Between the drawer openings of a wooden tea box stand two upright posts, 40,000 a year in all. Each bridges the 71.5 mm from the top of a sill to the lower edge of the front wall, both 6.5 mm thick, and lies flush with their outer and inner faces.

Both neighbours are already cut from behind with a housing 16.2 mm wide and 3 mm deep. The housing in the sill is 6.5 mm high and open at the bottom; the one in the front wall is 10 mm high. The post keeps the sill from sagging when the box is lifted, and takes sideways knocks from the drawers, a few newtons each. The height of the openings must hold through changes of indoor humidity.

A post that keeps its length needs upright grain, since wood hardly moves along it. I cut it from a 16 x 6.5 mm spruce strip, which leaves 0.2 mm in the housings for glue.

At each end the outer part of the thickness is routed away. What stays is a tongue 3 mm thick, as wide as the post and flush with its inner face. The tongues are 6 mm long below and 9.5 mm above, each 0.5 mm shorter than its housing. The shoulders, 71.5 mm apart, therefore meet the sill and the front wall first and set the opening's height.

The laps give glue faces along the grain of the post, 16 mm wide, where a plain butt would rely on end grain. From the front only two straight seams show.

The part in CadQuery (millimetres):

```python
"""Inner post, lying on its outer face (Z = 0); X runs upward from the top of the sill."""

import cadquery as cq

CASE_H = 157
BOARD = 6.5  # one planed thickness for walls, posts, sill and drawers
FRONT_H = 79
POST_W = 16
END_PLAY = 0.5  # at sawn ends that are hidden, so that the shoulders close first
TONGUE_T = 3  # on the end walls and inner posts
PANEL_T = 4  # plywood of floor and base
CELL_DEPTH = 65
FLOOR_Z = CASE_H - CELL_DEPTH - PANEL_T
OPENING_TOP = CASE_H - FRONT_H
POST_H = OPENING_TOP - BOARD

post = cq.Workplane("XY").box(POST_H, POST_W, BOARD, centered=(False, True, False))

# tongues into sill and front wall
tongues = cq.Workplane("XY", origin=(END_PLAY - BOARD, 0, BOARD - TONGUE_T)).box(
    FLOOR_Z - 2 * END_PLAY, POST_W, TONGUE_T, centered=(False, True, False)
)
post = post.union(tongues)

result = post
```
